A round coil has to sit firmly on a square core leg in a workshop heater, yet come off for repair. Two of these parts fill the space between them, on the two leg faces that show the cut edges of the steel sheets. Heights are from the coil's underside, radii from its axis.

- Leg: 70 mm square, so its face is at 35 mm. Allow 0.1 mm for glue.
- Coil former: 100 mm bore, 249 mm high. It is lowered over the parts by hand, with about 0.5 mm of play in all. Then a wedge is tapped down on each of the leg's other two faces until the coil is tight.
- A cap rests on the former and is drawn down by one M4 screw into each part, at radius 42.5. The screw's tip reaches down to height 236.
- The sheets' edges must not be joined electrically.
- Coil and sleeve weigh 10.5 kg. The heater may be tipped when carried, and work on a sling may knock the coil.
- Up to 130 °C.
- 800 a year.

The part is a strip with a flat back for the leg and a crowned face for the bore. That section is constant, so it is sawn from a pultruded glass-fibre profile. Metal could bridge the sheets' edges through a 0.1 mm glue line; GRP can't.

The crown has a radius of 49.75 mm in a 50 mm bore, which gives the 0.5 mm of play across the pair. The strip is 30 mm wide and 14.65 mm thick in the middle. A 4 mm chamfer at the head catches the coil as it comes down.

At 248 mm it ends 1 mm below the former's top. The cap therefore pulls down on the coil and never lands on the stave. The M4 thread is 13.5 mm deep, and the screw engages 12 mm of it, three diameters.

The glued back has 30 × 248 = 7,440 mm². The cap's screws load it all the time: tightened to 1 N·m, an M4 pulls with about 1 / (0.2 × 0.004) = 1,250 N, which is 0.17 MPa of shear in the glue. Should the heater be tipped right over, the coil's 103 N hangs on two staves and adds under 0.01 MPa. An epoxy made for 130 °C carries both with ease.

The model, in OpenSCAD:

```openscad
// Coil stave. Bonded to the sheets' cut edges, before and behind the leg.
// The coil slides over the two, and the cap, screwed to them, clamps it.

$fn = 96;

eps = 0.01;

PITCH = 0.7;  // M4
BASE_TOP = 97;
LEG = 70;
CAP_Z = 350;
CAP_SPIGOT = 4;
FORMER_BORE = 100;
FORMER_H = CAP_Z - CAP_SPIGOT - BASE_TOP;
GLUE_LINE = 0.1;
STAVE_W = 30;
STAVE_H = FORMER_H - 1;
STAVE_BACK = LEG / 2 + GLUE_LINE;
STAVE_PLAY = 0.25;
STAVE_LEAD_IN = 4;
STAVE_R = FORMER_BORE / 2 - STAVE_PLAY;
CAP_SCREW_R = 42.5;
CAP_THREAD = [4, 13.5];  // diameter, depth


// What drill and tap take out under z = 0.
module tapped_hole(d, depth) {
    translate([0, 0, -depth])
        cylinder(h = depth + eps, d = d);
    translate([0, 0, -depth - 3 * PITCH])
        cylinder(h = depth + 3 * PITCH + eps, d = d - PITCH);
}

// A crowned strip between the leg and the former's bore, about the coil's axis.
module stave_section() {
    intersection() {
        circle(STAVE_R, $fn = 360);
        translate([STAVE_BACK, -STAVE_W / 2])
            square([LEG, STAVE_W]);
    }
}

// The 45 degree slope at the top of the crowned face.
module lead_in() {
    rotate([90, 0, 0])
        linear_extrude(STAVE_W + 2, center = true)
            polygon([
                [STAVE_R - STAVE_LEAD_IN - eps, STAVE_H + eps],
                [STAVE_R + eps, STAVE_H - STAVE_LEAD_IN - eps],
                [STAVE_R + eps, STAVE_H + eps]
            ]);
}

difference() {
    linear_extrude(STAVE_H)
        stave_section();
    lead_in();
    translate([CAP_SCREW_R, 0, STAVE_H])
        tapped_hole(CAP_THREAD[0], CAP_THREAD[1]);
}
```
